Please design the piece that passes a lead screw's push to a sliding plate. Origin on the screw's axis, x across, y up, in mm.

The brass nut has a barrel 10.2 across, reaching 10 forward from its flange, and a 22 mm flange at the motor's side. Of its M3 threads on a 16 mm circle, use the two at y=±8, with screws from the front. The plate offers a groove 12.1 wide along the screw and 38 long in x, its floor at y=-19, with M4 screws from below at x=±9.5 in the groove's middle. Keep below y=16.

The push is 70 N either way over a short stroke. Screw and plate may be out of line by up to 0.5 in any direction, and the nut must not be forced sideways. It works in salt moisture, and we need 200 a year.

The nut has to find its own place before it is clamped, so every hole round it has 0.5 mm of play each way: an 11.2 mm bore for the barrel, and a vertical slot 4 mm wide for the two M3 screws. Slot and bore run into each other and are milled together. The screws are tightened last, with the slide run back to the motor, where the screw holds the nut truest.

The block is 12 mm thick to fill the groove, and 28 mm wide, which leaves 3 mm beyond the flange on each side. It reaches up to y = 13, 2 mm above the flange.

The 70 N act 19 mm above the foot, 1.3 N m. Over half the thickness, 6 mm, the two M4 screws share some 220 N, and threads 10 mm deep in 6061 hold that easily. It is milled from the nut's side first and anodised.

The model, in build123d:

```python
"""Nut block. The nut's screws are tightened last, with the slide run back to the motor."""

from functools import cache
from build123d import *

PITCH = {3: 0.5, 4: 0.7, 6: 1, 10: 1, 12: 1}  # ISO 261; M10 and M12 are fine
DRILL_POINT = 0.3  # length of a 118 degree point, in diameters
LEAD_IN = 0.5
GUIDE_HIGH = 10
RAIL_SUNK = 1
BLOCK_SUNK = 1.5
NUT_BARREL = 10.2
NUT_CIRCLE = 16
FOOT_H, BASE_T = 6, 16
DECK = FOOT_H + BASE_T
INDEX_RAIL_Z = DECK - RAIL_SUNK
SLIDE_Z = INDEX_RAIL_Z + GUIDE_HIGH - BLOCK_SUNK
SLIDE_T = 6
SEAT_DEEP = 1.5
SEAT_Z = SLIDE_Z + SLIDE_T - SEAT_DEEP
TOWER_T = 12
INDEX_NUT_PLAY = 0.5
INDEX_SCREW_Z = 53
NUT_BLOCK_WIDE = 28
NUT_BLOCK_TOP = 66
NUT_BLOCK_FOOT_X = (-9.5, 9.5)
X, Y, Z = Vector(1, 0, 0), Vector(0, 1, 0), Vector(0, 0, 1)


def at(point, up=Z, along=None):
    """A place whose z points along up, and its x along along."""
    up = Vector(up)
    return Location(Plane(origin=point, z_dir=up, x_dir=along or (Y if abs(up.X) > 0.9 else X)))


def rect(x0, x1, y0, y1, r=0):
    """The corners of a rectangle, each with its radius."""
    return [(x0, y0, r), (x1, y0, r), (x1, y1, r), (x0, y1, r)]


def outline(corners):
    """A face from corners (x, y, radius)."""
    if sum(a[0] * b[1] - b[0] * a[1] for a, b in zip(corners, corners[1:] + corners[:1])) < 0:
        corners = corners[::-1]
    with BuildSketch() as face:
        Polygon(*[c[:2] for c in corners], align=None)
        for x, y, r in corners:
            if r:
                fillet(face.vertices().sort_by_distance((x, y, 0))[0], r)
    return face.sketch


@cache
def turned(*profile):
    """A solid of revolution about z from (radius, z) corners."""
    with BuildPart() as solid:
        with BuildSketch(Plane.XZ):
            Polygon(*profile, align=None)
        revolve(axis=Axis.Z)
    return solid.part


def seat(d, depth):
    """A round hole with a lead-in, here the bore for the nut's barrel."""
    return turned((0, 0), (d / 2 + LEAD_IN, 0), (d / 2, -LEAD_IN), (d / 2, -depth), (0, -depth - DRILL_POINT * d))


def tap_drill(d, depth):
    """Diameter and depth of the hole under a blind thread."""
    return round(d - PITCH[d], 2), depth + 3 * PITCH[d]


def tapped(d, depth):
    """A blind thread at its major diameter, and the drilled hole below it."""
    core, deep = tap_drill(d, depth)
    return turned((0, 0), (d / 2, 0), (d / 2, -depth), (core / 2, -depth), (core / 2, -deep), (0, -deep - DRILL_POINT * core))


def cut(tool, places):
    with Locations(*places):
        add(tool, mode=Mode.SUBTRACT)


SHORT_THREAD = 10
INDEX_NUT_BORE = NUT_BARREL + 2 * INDEX_NUT_PLAY
INDEX_NUT_SLOT = 3 + 2 * INDEX_NUT_PLAY
NUT_BLOCK_OUTLINE = [(x, y, 4 * (y > 0)) for x, y, r in rect(-NUT_BLOCK_WIDE / 2, NUT_BLOCK_WIDE / 2, SEAT_Z - INDEX_SCREW_Z, NUT_BLOCK_TOP - INDEX_SCREW_Z)]

with BuildPart() as block:
    extrude(outline(NUT_BLOCK_OUTLINE), amount=-TOWER_T)
    cut(seat(INDEX_NUT_BORE, TOWER_T), [at((0, 0, -TOWER_T), -Z)])
    with BuildSketch():
        SlotCenterToCenter(NUT_CIRCLE, INDEX_NUT_SLOT, rotation=90)
    extrude(amount=-TOWER_T, mode=Mode.SUBTRACT)
    cut(tapped(4, SHORT_THREAD), [at((x, SEAT_Z - INDEX_SCREW_Z, -TOWER_T / 2), -Y) for x in NUT_BLOCK_FOOT_X])

result = block.part
```
